Two of these turn a robot's tool drive through a right angle, one at each end of a short spur train. Measure from the point where the bevel axes cross.

Each meshes 1:1 with a straight-toothed gear of 16 teeth, module 3, with 0.12 mm of backlash. Its shaft runs in one double-row bearing, 30 x 55 x 19, at 36 to 55 mm, with a 0.5 mm shim before it that sets the mesh. Behind the bearing sits a spur pinion, from 55 to 94.5 mm, with 29 teeth of module 2 from 81 mm on. Its bore has an involute spline of 22 teeth, module 1.25, with a pressure angle of 20 degrees. Another 0.5 mm shim and a standard 30 mm shaft circlip hold it.

The gear is fitted with its bearing already on, from the pinion's side, so its head has to pass a 50 mm hole. It carries 30 N m at peak at 2,000 rpm, in grease. Make 4,000 a year.

Gear and shaft are one piece, because a 48 mm gear leaves little room for a keyed bore. The teeth see 30 / 0.021 = 1,400 N at their mean radius, so they need a hard skin over a tough core: 16MnCr5, turned, with the bevel teeth milled and the spline hobbed, then case-hardened and ground on the seat.

Sharp-crested teeth would stand 52 mm across and would not pass the hole. I turn the crown down to 49.5 mm, which costs only the outer corner of a 9 mm tooth.

Behind the head a 37 mm shoulder ends at 35.5 mm, where the shim goes. The bearing's journal is 30.01 mm, a light press. A 24 mm neck from 55 to 68 mm lets the hob run out. It is the thinnest section and sees 11 MPa in torsion. The pinion's teeth push with 30 / 0.029 / cos 20° = 1,100 N, 33 mm behind the bearing, which adds 27 MPa in bending. Both are low for this steel. The spline follows to 100 mm, with the circlip's groove cut at 95 mm. The bearing has to slide over it, and the bearing's bore may be as small as 29.99 mm. Full tips would stand 30.00 mm across and could catch by 0.01 mm, so I turn them down to 29.9 mm, which leaves at least 0.09 mm. The circlip's groove is then 0.65 mm deep instead of 0.7 mm, which is enough, as a spur pinion has no thrust.

The part in build123d (millimetres):

```python
"""Cross bevel gear."""

import math
from collections import namedtuple
from functools import cache
from build123d import *

def polar(r, angle):
    return r * math.cos(math.radians(angle)), r * math.sin(math.radians(angle))


def up(z):
    return Pos(0, 0, z)


FLIP = Rot(180, 0, 0)
Seat = namedtuple("Seat", "at d height cored fit", defaults=(0, False))  # a round floor at "at", cleared to "height" above it
Bore = namedtuple("Bore", "at d depth cored")  # an H7 bore below "at", opened from a cored or drilled hole
Flat = namedtuple("Flat", "at length width height cored", defaults=(False,))  # a faced pad, or a frame round a cored hole
Gland = namedtuple("Gland", "at d")  # an O-ring's groove in a face
Groove = namedtuple("Groove", "at d width bore")  # a circlip groove whose lower flank lies at "at"
Spigot = namedtuple("Spigot", "at d height outside")  # a register that stands on "at"
Ramp = namedtuple("Ramp", "at d rise")  # a 30 degree lead-in for a seal, in a bore's mouth or, with a negative rise, on a spigot's end
Undercut = namedtuple("Undercut", "at d width outside")  # the back of a flange, faced with a disc cutter
BackSeat = namedtuple("BackSeat", "at d depth bore")  # a seal's seat with its lead-in, which opens away from the tool below a narrower bore
Rim = namedtuple("Rim", "at back circles", defaults=(False, False))  # the faces on "at" have their outer edges broken; back: those that look away from the tool; circles: only free round bosses
PITCH = {4: 0.7, 5: 0.8, 6: 1, 8: 1.25, 10: 1.5, 12: 1.75, 14: 1.5, 16: 2, 20: 2.5, 24: 2, 40: 1.5}
LEAD_IN = 0.5
TIGHT = 0.02
SEAL_LEAD = 1.5
RAMP_SLOPE = math.tan(math.radians(30))
Teeth = namedtuple("Teeth", "module count backlash")  # half the backlash of a mesh comes off each of its two pieces
MITRE_BACKLASH = 0.12
SPLINE_BACKLASH = 0.03
J4_SPLINE, J5_SPLINE, J6_SPLINE, CROSS_SPLINE = (Teeth(*size, SPLINE_BACKLASH) for size in ((1.25, 47), (1.25, 34), (1, 18), (1.25, 22)))
LARGE_MITRE, SMALL_MITRE = (Teeth(3, count, MITRE_BACKLASH) for count in (24, 16))
MITRE_FACE, MITRE_ROOT, MITRE_CROWN = 9, 1.2, 0.75  # the crown is turned so far over the pitch circle, and passes its bearing's shoulder
CROSS_SEAT = 36
TIP_ROOM = 0.1  # comes off the spline's tips, so that the bearing slides over them
SHIM = 0.5  # each mitre gear stands on a DIN 988 shim, picked at assembly to set its cone distance


def tip(teeth):
    return teeth.module * (teeth.count + 2)


def neck(teeth):
    """The relief into which the hob runs out."""
    return math.floor(teeth.module * (teeth.count - 2.5) - 0.2)


Turned = namedtuple("Turned", "outside inside start land", defaults=((), 0, 0))  # land: the diameter on to which a lip seal is led by a ramp
CROSS_BEVEL = Turned([(37, CROSS_SEAT - SHIM), (30 + TIGHT / 2, 55), (neck(CROSS_SPLINE), 68), (tip(CROSS_SPLINE) - TIP_ROOM, 95), (28.6, 96.6), (tip(CROSS_SPLINE) - TIP_ROOM, 100)], (), 29)


def spun(at, points):
    """A solid of revolution about the place's z, from corners (r, z) or (r, z, radius)."""
    with BuildPart() as body:
        with BuildSketch(Plane.XZ) as section:
            add(Face(Wire.make_polygon([p[:2] for p in points])))
            for r, z, radius in (p for p in points if len(p) == 3):
                fillet(section.vertices().sort_by_distance((r, z, 0))[0], radius)
        revolve(axis=Axis.Z)
    return body.part.solid().moved(at)


def rod(d, z0, z1, at=Location()):
    return Solid.make_cylinder(d / 2, abs(z1 - z0)).moved(at * up(min(z0, z1)))


def block(length, width, z0, z1, at=Location()):
    return Solid.make_box(length, width, abs(z1 - z0)).moved(at * Pos(-length / 2, -width / 2, min(z0, z1)))


def cut(*solids):
    add(list(solids), mode=Mode.SUBTRACT)


def chips(feature):
    """What one machined feature takes away."""
    f, c = feature, LEAD_IN
    if isinstance(f, Flat):
        return [block(f.length, f.width, 0, f.height, f.at)]
    r = f.d / 2
    if isinstance(f, Gland):
        return [face_groove(f.d).moved(f.at * FLIP)]
    if isinstance(f, Groove):
        return [rod(f.d, 0, f.width, f.at)]
    if isinstance(f, Ramp):
        return [spun(f.at, [(r + f.rise, 0), (r - f.rise / 2, -1.5 * abs(f.rise) / RAMP_SLOPE), (r - f.rise / 2, 0)])]
    if isinstance(f, Undercut):
        return [rod(f.outside, 0, f.width, f.at) - rod(f.d, 0, f.width, f.at)]
    if isinstance(f, BackSeat):
        return [spun(f.at, [(0, 0), (r, 0), (r, SEAL_LEAD / RAMP_SLOPE - f.depth), (r + SEAL_LEAD + RAMP_SLOPE, -f.depth - 1), (0, -f.depth - 1)])]
    if isinstance(f, Spigot):
        return [spun(f.at, [(r, 0), (f.outside / 2, 0), (f.outside / 2, f.height), (r - c, f.height), (r, f.height - c)])]
    if isinstance(f, Seat):
        return [spun(f.at, [(0, 0), (r, 0), (r, f.height - c), (r + c, f.height), (0, f.height)]) if f.fit else rod(f.d, 0, f.height, f.at)]
    if isinstance(f, Bore):
        return [spun(f.at, [(0, -f.depth), (r, -f.depth), (r, -c), (r + c, 0), (0, 0)])]
    core = r - (f.fine or PITCH[f.d]) / 2 if f.tapped else r
    wall = [(r, 0), (r, -f.tapped), (core, -f.tapped)] if f.tapped else [(r, 0)]
    hole = spun(Location(), [(0, 0), *wall, (core, -f.depth), (0, -f.depth - (0 if f.flat else core * math.tan(math.radians(20))))])
    return [hole.moved(f.at * Pos(x, y)) for x, y in f.points]


def machine(features):
    for feature in features:
        if not isinstance(feature, Rim):
            cut(*chips(feature))


def contour(steps, start, inside=False, land=0):
    """Corners (r, z) of a stepped surface, with a lead-in or the step's own radius on each edge that stands out."""
    way, points = (1 if inside else -1), []
    for k, (d, end, *radius) in enumerate(steps):
        r, z = d / 2, (steps[k - 1][1] if k else start)
        rise, run = (SEAL_LEAD, round(SEAL_LEAD / RAMP_SLOPE, 1)) if d == land else (LEAD_IN, LEAD_IN)
        beside = (steps[:k], steps[k + 1:]) if inside else (steps[:k][-1:], steps[k + 1:k + 2])
        proud = [d >= 14 and all(way * (other[0] - d) > 3 for other in side) for side in beside]
        points += [(r + way * rise, z), (r, z + run)] if proud[0] else [(r, z)]
        points += [(r, end, *radius)] if radius or not proud[1] else [(r, end - run), (r + way * rise, end)]
    return points


def mitre_head(teeth, back):
    """Corners (r, z) of a mitre gear's blank: toe, face cone, crown, back cone and rim."""
    m, pitch_r = teeth.module, teeth.module * teeth.count / 2
    toe, slant, crown = 1 - MITRE_FACE / (pitch_r * math.sqrt(2)), m / math.sqrt(2), pitch_r + MITRE_CROWN
    crest, root = (pitch_r + slant, pitch_r - slant), (pitch_r - 1.3 * slant, pitch_r + 1.3 * slant)
    return [(root[0] * toe, root[1] * toe), (crest[0] * toe, crest[1] * toe), (crown, crown * crest[1] / crest[0]), (crown, pitch_r - MITRE_CROWN), root, (root[0], back)]


def blank(shape, mitre=None):
    outside, start = contour(shape.outside, shape.start, land=shape.land), shape.start
    if mitre:
        outside = [*mitre_head(mitre, start), (shape.outside[0][0] / 2, start), *outside[2:]]
        start = outside[0][1]
    return spun(Location(), outside + contour(shape.inside or [(0, shape.outside[-1][1])], start, True)[::-1])


def half_tooth(module, count, r, thinning):
    """Half the angle of a 20 degree involute tooth at radius r."""
    pressure = math.radians(20)
    roll = math.acos(min(1, module * count / 2 * math.cos(pressure) / r))
    return math.degrees((math.pi / 2 - thinning / module) / count + math.tan(pressure) - pressure - math.tan(roll) + roll)


@cache
def gear_face(teeth, hole=False):
    m, n, backlash = teeth
    addendum, thinning = (1.2, -backlash / 2) if hole else (1.1, backlash / 2)
    root, crest = m * (n / 2 - 1.25), m * (n / 2 + addendum)
    base = max(root, m * n / 2 * math.cos(math.radians(20)))
    flank = [(r, half_tooth(m, n, r, thinning)) for r in (base, m * n / 2, crest)]
    foot, edges = flank[0][1], []
    for a in (360 * k / n for k in range(n)):
        for side in (-1, 1):
            edges.append(Edge.make_three_point_arc(*[polar(r, a + side * half) for r, half in flank]))
            if base > root:
                edges.append(Edge.make_line(polar(root, a + side * foot), polar(base, a + side * foot)))
        edges.append(Edge.make_line(polar(crest, a - flank[2][1]), polar(crest, a + flank[2][1])))
        edges.append(Edge.make_line(polar(root, a + foot), polar(root, a + 360 / n - foot)))
    return Face(Wire(edges))


def tooth_gaps(teeth, z0, z1):
    return Solid.extrude(Face(Wire.make_circle(tip(teeth) / 2 + 2), [gear_face(teeth).outer_wire()]), (0, 0, z1 - z0)).moved(up(z0))


def mitre_flank(teeth):
    """Points (across, height) from root to crest on one flank of a tooth gap, at the heel."""
    m, n = teeth.module, teeth.count * math.sqrt(2)
    points = [polar(r, 180 / n - half_tooth(m, n, r, teeth.backlash / 2)) for r in (m * (n / 2 - 1.1 + 0.26 * k) for k in range(10))]
    return [(across, r - m * n / 2) for r, across in points]


def on_cone(teeth, across, height, scale=1):
    """A point of the heel's section, scaled toward the apex."""
    pitch_r = teeth.module * teeth.count / 2
    return Vector(pitch_r + height / math.sqrt(2), across, pitch_r - height / math.sqrt(2)) * scale


def mitre_gaps(teeth):
    sections = []
    for scale in (0.65, 1.04):
        left, right = ([on_cone(teeth, side * u, h, scale) for u, h in mitre_flank(teeth)] for side in (1, -1))
        sections.append(Wire([Edge.make_spline(left), Edge.make_line(left[-1], right[-1]), Edge.make_spline(right[::-1]),
                              Edge.make_three_point_arc(right[0], on_cone(teeth, 0, -MITRE_ROOT * teeth.module, scale), left[0])]))
    gap = Solid.make_loft(sections, ruled=True)
    return [gap.rotate(Axis.Z, 360 * k / teeth.count) for k in range(teeth.count)]


def turned(shape, *removed, holes=(), mitre=None):
    with BuildPart() as piece:
        add(blank(shape, mitre))
        if mitre:
            cut(*mitre_gaps(mitre))
        for solid in removed:
            cut(solid)
        machine(holes)
    return piece.part


def bush(bore, outside, length):
    with BuildPart() as piece:
        with BuildSketch():
            Circle(outside / 2)
            Circle(bore / 2, mode=Mode.SUBTRACT)
        extrude(amount=length)
    return piece.part


CORD_GROOVE = (3.5, 2.5)


def face_groove(d, z=0):
    return bush(d - CORD_GROOVE[0], d + CORD_GROOVE[0], CORD_GROOVE[1]).moved(up(z))


result = turned(CROSS_BEVEL, tooth_gaps(CROSS_SPLINE, 68, 100), mitre=SMALL_MITRE)
```
